Motor leads pass through a metal firewall and the motor's metal base, and vibration would chafe them on the edges. We want a liner for that opening, 40 a year.

Datum is the firewall's front face on the motor axis. Firewall and base are 3 and 6 mm thick and lie face to face. Both have the same round-ended slot, 15 × 8 mm, its long side across the radius and its centre 17.5 mm below the axis. Ahead of the firewall there is free space only within a 46 mm bore about the axis, and four M4 button heads, 7.6 mm wide, stand in it on a 30 mm circle, at 45° to the vertical. The motor's windings begin 1.5 mm behind its base. The rim of its turning bell begins 1 mm behind the base, from 21.5 mm off the axis outward.

Three leads of 3.5 mm lie side by side, 3.6 mm apart, with a 1.5 mm signal lead beneath them. The bundle is 10.7 × 5.5 mm. The load is only the leads' own rubbing.

The liner has to cover both metal edges yet stay off the windings and the turning bell. I make its sleeve 9 mm long, exactly the two thicknesses, so it ends flush with the back of the motor's base, 1 mm short of the bell.

The sleeve is 14.8 × 7.8 mm outside, 0.1 mm clear of the slot all round. A 0.8 mm wall leaves an opening of 13.2 × 6.2 mm, so the 10.7 × 5.5 mm bundle passes without being squeezed.

A flange 1 mm thick rests on the firewall's front face and stops the liner from moving aft; adhesive keeps it there. It is 16.6 × 9.6 mm and still fits within the 46 mm bore, 1.3 mm clear of the nearest screw heads.

PA12 is smooth, insulating and tough at this wall. Printing suits 40 small pieces a year, and the plain through-opening holds no powder.

The model, in CadQuery:

```python
"""Lead bush. Keeps the pusher's leads off the edges of the firewall and of the motor's base.

z runs aft from the firewall's front face, and y down from the motor's axis.
"""

import cadquery as cq

AIR_SLOTS = (17.5, 15, 8)  # in the firewall and the pusher's base, for its leads and the fuselage's cooling air: radius, length, width
LEAD_BUSH = (0.8, 9)  # lines the lowest of them: wall and length

(radius, length, width), (wall, depth) = AIR_SLOTS, LEAD_BUSH


def slot(grow, low, high):
    return (
        cq.Workplane("XY", origin=(0, radius, low))
        .slot2D(length + 2 * grow, width + 2 * grow)
        .extrude(high - low)
    )


result = (
    slot(wall, -1, 0)
    .union(slot(-0.1, 0, depth))
    .cut(slot(-0.1 - wall, -1, depth))
)
```
